One side wall of a robot's torso frame, left or right; 600 a year, indoors. Positions are (x forward, z up) from the waist axis and face. Inner face at y = 46.

- Waist plate's edge: M5 at x −31, −17, −3, 11; 6 mm dowels at x −43, 23; all z 6.
- Cross plates, M3: x −52 and −20 at z 31 and 167; x 17 at z 70 and 144.
- Neck deck: rests at z 250; M3 at x −72, 4.
- Shoulder mount: four M4, 72 × 56 about (−27, 210); lead through (3, 212).
- Computer: four M3, 60 × 108 about (−36, 99).
- Battery latch: hooks at x −72, z 102–122.
- Handle: M4 at (−86, 178), (−86, 222).
- Small units, M3: (40, 128), (58, 148), (50, 133), (50, 179).
- Cable bushes, 12 mm: (52, 61), (32, 164).
- Covers, M3 at y 49: forward (56, 39), (68, 80), (68, 152), (54, 203); rearward (−78, 33), (−100, 206).
- Loads: 150 N m at the foot; 850 N up, 50 behind the handle screws.

So many units hang on this wall that it becomes a drilled plate, with its outline drawn out to each cover screw. I choose 6 mm 6061-T6: it takes M3 threads in its edges and full M4 threads through its face. At the foot each dowel carries 150 / 0.066 = 2.3 kN, which presses the 6 × 6 mm bearing area with 63 MPa.

Left and right are the same piece. Face holes go right through and edge threads lie in mid-thickness, so neither side needs its own version.

A 72 × 92 mm window opens the plate behind the computer. Its rear edge at x = −72 is also the battery latch's catch. A 62 × 44 mm slot behind the shoulder passes the arm's lead.

The laser cuts outline, windows and bush holes. The rest is drilled, reamed and tapped in a jig, and the plate is anodised black. The 6 mm dowel holes are finished together with the waist plate.

CAD program (FreeCAD, mm):

```python
"""Side plate, laid flat: X is forward and Y is the brief's z, both from the waist axis and face; the thickness runs along Z."""

import math
import FreeCAD as App
import Part
from FreeCAD import Vector

SHOULDER_AT, SHOULDER_TILT = (-27, 129, 215), 3.6
PITCH = {2: 0.4, 2.5: 0.45, 3: 0.5, 4: 0.7, 5: 0.8, 6: 1.0}
CLEAR = {2: 2.4, 2.5: 2.9, 3: 3.4, 4: 4.5, 5: 5.5, 6: 6.6}
FRAME_Y, PLATE_T, BASE_T, DECK_Z = 46, 6, 12, 250
SIDE_PLATE = [(-50, -2), (30, -2), (56, 28), (56, 48), (68, 60), (68, 160), (54, 195), (54, 211), (12, 250), (-82, 250), (-100, 218), (-100, 95), (-78, 45), (-78, 24)]
SHELL_SCREWS = {"chest": [(68, 152), (54, 203)], "belly": [(56, 39), (68, 80)], "back": [(-100, 206), (-78, 33)]}
SHELF_Z = (28, 164)
BULKHEAD_X = 14
BASE_SCREWS = (-31, -17, -3, 11)
SHELF_SCREWS = (-52, -20)
BULKHEAD_SCREWS = (70, 144)
DECK_SCREWS = (-72, 4)
BASE_DOWELS, BASE_DOWEL = (-43, 23), (6, 20)  # they carry the hips' torque from the waist plate into the side plates
COMPUTER_AT = (-36, 99)
COMPUTER_HOLES = (60, 108)
CABLE_HOLES = [(52, 61), (32, 164)]
SIDE_WINDOW, RESISTOR_AT, RESISTOR_HOLES, RECEIVER_AT, RECEIVER_HOLES = (72, 92), (49, 138), (18, 20), (50, 156), (-23, 23)
HANDLE = [(-86, 168), (-86, 248), (-136, 283)]
HANDLE_SCREWS, MOUNT_SCREWS = [178, 222], [(u, v) for u in (-36, 36) for v in (-28, 28)]


def round_corners(solid, radius):
    """Round the upright edges of a prism."""
    return solid.makeFillet(radius, [e for e in solid.Edges if e.BoundBox.ZLength > 1])


def outline(points, radius):
    """A plate on XY with rounded corners."""
    wire = Part.makePolygon([Vector(x, y, 0) for x, y in points + points[:1]])
    return round_corners(Part.Face(wire).extrude(Vector(0, 0, PLATE_T)), radius)


def through(x, y, d):
    """A round cutter through the plate."""
    return Part.makeCylinder(d / 2, PLATE_T + 2, Vector(x, y, -1))


def window(at, width, height, radius):
    """A rounded rectangular cutter through the plate."""
    box = Part.makeBox(width, height, PLATE_T + 2, Vector(at[0] - width / 2, at[1] - height / 2, -1))
    return round_corners(box, radius)


def slot(at, width, height):
    """A cutter through the plate with round ends, width overall along X."""
    x, y = at
    r, half = height / 2, (width - height) / 2
    a, b = Vector(x - half, y - r, -1), Vector(x + half, y - r, -1)
    c, d = Vector(x + half, y + r, -1), Vector(x - half, y + r, -1)
    wire = Part.Wire([
        Part.LineSegment(a, b).toShape(),
        Part.Arc(b, Vector(x + half + r, y, -1), c).toShape(),
        Part.LineSegment(c, d).toShape(),
        Part.Arc(d, Vector(x - half - r, y, -1), a).toShape(),
    ])
    return Part.Face(wire).extrude(Vector(0, 0, PLATE_T + 2))


def tap_drill_depth(d, depth):
    return depth + 3 * PITCH[d]


def edge_tap(point, way, d, depth):
    """A blind hole threaded to depth, with the drill's point; way points out of the plate."""
    inward = way * -1
    core, deep = d / 2 - PITCH[d] / 2, tap_drill_depth(d, depth)
    return [
        Part.makeCylinder(d / 2, depth + 0.1, point + way * 0.1, inward),
        Part.makeCylinder(core, deep, point, inward),
        Part.makeCone(core, 0, core * math.tan(math.radians(20)), point + inward * deep, inward),
    ]


MOUNT_SHIFT = round((SHOULDER_AT[1] - FRAME_Y - PLATE_T) * math.tan(math.radians(SHOULDER_TILT)))


def grid(at, width, height):
    return [(at[0] + u * width / 2, at[1] + v * height / 2) for u in (-1, 1) for v in (-1, 1)]


def frame_screws():
    """Through each side plate into the plates between them: x, z, thread."""
    return [*((x, BASE_T / 2, 5) for x in BASE_SCREWS), *((x, z + PLATE_T / 2, 3) for x in SHELF_SCREWS for z in SHELF_Z), *((BULKHEAD_X + PLATE_T / 2, z, 3) for z in BULKHEAD_SCREWS)]


def side_plate_openings():
    return [
        window(COMPUTER_AT, *SIDE_WINDOW, 12),
        slot((SHOULDER_AT[0] + 5, SHOULDER_AT[2] - MOUNT_SHIFT + 3), 62, 44),
        *(through(x, z, 12) for x, z in CABLE_HOLES),
    ]


def side_plate_cuts():
    x, _, z = SHOULDER_AT
    tapped = [*((x + u, z - MOUNT_SHIFT + v, 4) for u, v in MOUNT_SCREWS), *((HANDLE[0][0], z, 4) for z in HANDLE_SCREWS),
              *((RECEIVER_AT[0], RECEIVER_AT[1] + v, 3) for v in RECEIVER_HOLES), *((*p, 3) for p in grid(RESISTOR_AT, *RESISTOR_HOLES)[::3] + grid(COMPUTER_AT, *COMPUTER_HOLES))]
    edges = [(Vector(x, z, PLATE_T / 2), Vector(-1 if name == "back" else 1, 0, 0)) for name, screws in SHELL_SCREWS.items() for x, z in screws]
    edges += [(Vector(x, DECK_Z, PLATE_T / 2), Vector(0, 1, 0)) for x in DECK_SCREWS]
    cuts = [*(through(x, z, CLEAR[d]) for x, z, d in frame_screws()), *(through(x, z, d) for x, z, d in tapped),
            *(through(x, BASE_T / 2, BASE_DOWEL[0]) for x in BASE_DOWELS)]
    for point, way in edges:
        cuts += edge_tap(point, way, 3, 7)
    return cuts


part = outline(SIDE_PLATE, 4)
part = part.cut(side_plate_openings())
part = part.cut(side_plate_cuts())

result = part.removeSplitter()
Part.show(result)
```
